The hand grip on a spreader's control lever is a T made of two pieces, one on each face of the lever. I would like both to be the same part, 40,000 a year.

The lever is steel, 2.5 mm thick and 18 mm wide. Its rounded end reaches 9 mm past a 4.3 mm hole, and that hole is the centre of the grip. The hand pushes or pulls with up to 100 N, sometimes on one end of the T only. The grip must not turn on the lever or work loose. It is used with gloves and left out in sun and rain.

Each half is a hollow barrel of black, UV-stabilised polypropylene, since the plain grade turns brittle in the sun. It is 27.5 mm in diameter and 29 mm long, so the pair makes a T 58 mm wide. It is cored to walls of about 2.4 mm so that it does not sink.

One M4 screw through the lever's hole clamps both halves. A central post inside the barrel bears on the lever's face and leads much of the clamp force straight into steel. The edges of the two shells meet just as the posts land, so the shells take the rest and steady the grip when it is pulled at one end. The shell's open edge has a notch 18.2 mm wide and half the lever's thickness deep; the two notches close round the lever and stop the grip from turning.

To keep the halves identical, the pocket at the outer end of the post is a hexagon 7.3 mm across flats. It holds an M4 lock nut in one half and takes the round 7 mm head of a cap screw in the other. Both sit well below the barrel's end, away from the hand. The nut needs its nylon insert: polypropylene creeps, the screw loses tension, and a plain nut would then work loose. Everything draws straight out of a two-part mould.

CAD program (CadQuery, mm):

```python
"""Grip half."""

from math import sqrt
import cadquery as cq

LEVER_W = 18
SHEET = 2.5
GRIP_D, GRIP_L, GRIP_SEAT = 27.5, 29, 15

HALF = LEVER_W / 2

r = GRIP_D / 2

# The section (r, z)
section = (
    cq.Sketch()
    .polygon([
        (r - 2.4, 0), (r, 0), (r - 0.6, 12), (r - 2.6, GRIP_L), (5, GRIP_L),
        (4.8, GRIP_SEAT + 5), (2.2, GRIP_SEAT + 5), (2.2, GRIP_SEAT), (2.1, SHEET / 2),
        (4.2, SHEET / 2), (4.4, GRIP_SEAT - 2.4), (6.5, GRIP_SEAT - 2.4),
        (6.9, GRIP_L - 2.4), (r - 4.8, GRIP_L - 2.4), (r - 3, 12), (r - 2.4, 0),
    ])
    .vertices(cq.NearestToPointSelector((r - 0.6, 12, 0))).fillet(60).reset()
    .vertices(cq.NearestToPointSelector((r - 2.6, GRIP_L, 0))).fillet(2.5).reset()
    .vertices(cq.NearestToPointSelector((5, GRIP_L, 0))).fillet(0.8).reset()
)

grip = cq.Workplane("XZ").placeSketch(section).revolve(360, (0, 0, 0), (0, 1, 0))

# takes the nut or the screw's head
pocket = (
    cq.Workplane("XY", origin=(0, 0, GRIP_SEAT + 5))
    .polygon(6, 2 * 7.3 / sqrt(3))
    .extrude(-5, taper=1)
)
grip = grip.cut(pocket)

lever_slot = (
    cq.Workplane("XY", origin=(0, -r, 0))
    .box(2 * (HALF + 0.1), r - 5, SHEET / 2, centered=(True, False, False))
)
grip = grip.cut(lever_slot)

result = grip
```
